- Seals a clear inspection window in the deck of an underfloor robot; 30 a year.
- The deck has a stepped opening: 58 × 44 mm through, and a seat of 66 × 52 mm, 4 mm deep, measured from the deck's top face. The corner radii are 3.2 and 7.2 mm.
- The pane is 65.2 × 51.2 mm and 2 mm thick. Its thickness may vary by 0.2 mm.
- A stiff plate, screwed flat on the deck, presses the pane down until it is flush.
- This part fills the space between seat and pane, and must not show in the opening.
- Environment: damp, soil and water-based spray, IP65. The window is seldom removed.

With the pane flush, 2 mm remains beneath it, and the pane's tolerance shifts that by 0.2 mm either way. A thin solid gasket squeezed by 0.2 mm could lose all its pressure there. I choose closed-cell EPDM foam, 3 mm thick. It is squeezed by a third, and still by 27 to 40% at the two limits. Foam that soft doesn't bend the pane, and closed cells don't soak up water.

The ring is laser-cut from sheet. Outside it matches the pane at 65.2 × 51.2 mm, so it drops into the seat with 0.4 mm to spare all round. Inside it measures 59.2 × 45.2 mm, and so stays 0.6 mm back from the edge of the opening while it lies centred. That leaves a sealing band 3 mm wide.

The 0.6 mm allows for the play in the seat: if the ring slides the full 0.4 mm to one side, it is still 0.2 mm back, and doesn't show. With only 0.2 mm all round, it would then stand 0.2 mm into the opening.

CAD program (build123d, mm):

```python
"""Window gasket, not yet squeezed.

Z = 0 is its underside, which lies on the seat, 4 mm below the deck's top face.
Y is measured backward from midway between the robot's axles.
"""

import math
from build123d import *

SIDE_CORNER = 3.2
WINDOW_X = 29
WINDOW_Y = (79, 123)
WINDOW_LAP = 4
FOAM_T = 3


def outline(points, radius=0):
    with BuildSketch() as sketch:
        area = sum(a[0] * b[1] - b[0] * a[1] for a, b in zip(points, [*points[1:], points[0]]))
        Polygon(*(points if area > 0 else points[::-1]), align=None)
        if radius:
            fillet(sketch.vertices(), radius)
    return sketch.sketch


def block(x0, x1, y0, y1, radius=0):
    return outline([(x0, y0), (x1, y0), (x1, y1), (x0, y1)], radius)


def upright(sketch, z0, z1, mode=Mode.ADD):
    """Extrudes a sketch in (X, Y) from z0 to z1."""
    extrude(Pos(0, 0, z0) * sketch, amount=abs(z1 - z0), dir=(0, 0, math.copysign(1, z1 - z0)), mode=mode)


def window_opening(lap=0.0):
    return block(-WINDOW_X - lap, WINDOW_X + lap, WINDOW_Y[0] - lap, WINDOW_Y[1] + lap, SIDE_CORNER + lap)


with BuildPart() as gasket:
    # 0.6 back from the opening, so that it doesn't show when it slides by its play of 0.4
    upright(window_opening(WINDOW_LAP - 0.4) - window_opening(0.6), 0, FOAM_T)

result = gasket.part
```
